This cap hides the screw in the middle of a toy drone's propeller and is the first thing a buyer sees, so it should look like bright metal.

Take the hub's flat top as z 0. The hub is 9.1 mm across there. A round seat stands on it, 6.2 mm in diameter and 2 mm high, with a 0.3 mm chamfer. The screw's head lies inside the seat and does not rise above it. The carrying case closes 12 mm above the hub's top.

The rotor turns at up to 6,250 rpm and gets knocked in 1 m falls. The cap goes on by hand without glue and comes off when a propeller is changed. Its mass counts, as it rides on the rotor. Quantity: 800,000 a year.

Turned aluminium would give the shine, but at 800,000 a year a vacuum-metallised ABS moulding gives it for less money and mass.

The cap is 8.6 mm across, just inside the hub's edge, and 6.4 mm high. Its outside leans 2° and runs into a 3.9 mm round, so it reads as a dome and has no corner to catch. The inside is hollowed to leave 1.2 mm at the crown.

A plain press fit would depend on hundredths of a millimetre in two mouldings. I put twelve crush ribs, 0.4 mm wide, in a bore that otherwise has play. They measure 6.11 mm across their tips, so they grip the 6.2 mm seat by 0.09 mm and yield where they must. The bore is 2.2 mm deep, so the rim lands on the hub before the seat bottoms. A lead-in of 0.2 mm starts it straight.

The model, in CadQuery:

```python
"""Hub cap. The hub's flat top, on which its rim lands, is at z = HUB_TOP here, not at z 0."""

import math
import cadquery as cq

WALL = 1.2
RIB = 1.0
PLAY = 0.2
CRUSH_RIB = 0.4
RIB_PRESS = 0.09
LEAD_IN = 0.3
HUB_TOP = 42.6
CAP_SEAT, CAP_SEAT_HEIGHT = 6.2, 2
CAP, CAP_TOP = 8.6, 49


def slope(angle):
    return math.tan(math.radians(angle))


def post(across, z0, z1, angle):
    """A round post, true to size at z0; draft narrows it toward z1."""
    height = z1 - z0
    return cq.Workplane(
        obj=cq.Solid.makeCone(
            across / 2, across / 2 - height * slope(angle), height, cq.Vector(0, 0, z0)
        )
    )


def ribbed_bore(across, z0, z1, ribs=6, lead=LEAD_IN, press=RIB_PRESS):
    """A seat with play round its pin, and crush ribs that grip it; the mouth is at z0."""
    plane = cq.Workplane("XY", origin=(0, 0, z0))
    height = z1 - z0
    gaps = plane.polarArray(across / 2, 0, 360, ribs).rect(RIB, CRUSH_RIB).extrude(height)
    seat = (
        plane.circle((across + PLAY) / 2)
        .extrude(height)
        .cut(gaps)
        .union(plane.circle((across - press) / 2).extrude(height))
    )
    return seat.union(post(across + 2 * lead, z0, z0 + lead + 0.1, 45))


cavity = (
    cq.Workplane("XY", origin=(0, 0, HUB_TOP))
    .circle((CAP_SEAT - 0.3) / 2)
    .extrude(CAP_TOP - WALL - HUB_TOP)
    .faces(">Z")
    .edges()
    .fillet(2.8)
)

cap = (
    post(CAP, HUB_TOP, CAP_TOP, 2)
    .faces(">Z")
    .edges()
    .fillet(3.9)
    .cut(cavity)
    .cut(ribbed_bore(CAP_SEAT, HUB_TOP, HUB_TOP + CAP_SEAT_HEIGHT + PLAY, ribs=12, lead=0.2))
)

result = cap
```
